- Carries one side of a swinging jaw between two fixed plates.
- Datum: outer face of the outer plate, measured inwards.
- Plates: 0 to 10 and 173 to 183 mm, with holes reamed in line to 25 mm.
- Jaw bushes: bore 25.1 mm, at 18.5 to 38.5 and 144.5 to 164.5 mm.
- A 6 mm retaining plate, with a 25.2 mm hole, lies on the outer face. It can be joined to the pin on its outer side only, and is bolted down, so the pin neither turns nor walks.
- Pushed in by hand from outside, through both plates and the jaw.
- Load: 57 kN across the pin, shared by the two bushes; the jaw swings 79°.
- Soil, water and daily grease.
- 1,000 a year.

Each bush pushes with 28.5 kN, 23.5 mm from the middle of the plate that holds the pin. The moment is 670,000 Nmm, and on a 24.9 mm shaft that is about 440 MPa, too much for S355. The pin is 42CrMo4, turned, then induction hardened and ground where the bushes run.

At 24.9 mm it has 0.1 mm of play in the plates and 0.2 mm in the bushes, so standard reamers and bushes can be used and the clearance comes off the pin.

It is 198 mm long. The 183 mm across the plates is extended by 6 mm for the retaining plate, 4 mm of head for a fillet weld round it, and a 5 mm nose. The head is left soft for welding, and is preheated to at least 200 °C and cooled slowly, because 42CrMo4 cracks beside a weld made cold. The nose tapers by 1.5 mm a side, which finds the far bush and plate when the pin is pushed in blind. The head's edge has a 1 mm chamfer.

The part in CadQuery (millimetres):

```python
"""Hinge pin. z = 0 is the outer face of the outer plate; inwards is -z."""

import cadquery as cq

PLATE = 10
SHEET = 6
PIN_D = 24.9
PIN_HEAD, PIN_NOSE, PIN_CHAMFER = 4, 5, 1  # standing out of the retaining plate, and of the inner plate
PIN_TAPER = 1.5  # a side, along the nose
TINE_PITCH = 173
HINGE_GRIP = TINE_PITCH + PLATE
grip = HINGE_GRIP

top = SHEET + PIN_HEAD
bottom = -(grip + PIN_NOSE)

rod = (
    cq.Workplane("XZ")
    .moveTo(0, bottom)
    .lineTo(PIN_D / 2 - PIN_TAPER, bottom)
    .lineTo(PIN_D / 2, bottom + PIN_NOSE)
    .lineTo(PIN_D / 2, top - PIN_CHAMFER)
    .lineTo(PIN_D / 2 - PIN_CHAMFER, top)
    .lineTo(0, top)
    .close()
    .revolve(360, (0, 0, 0), (0, 1, 0))
)

result = rod
```
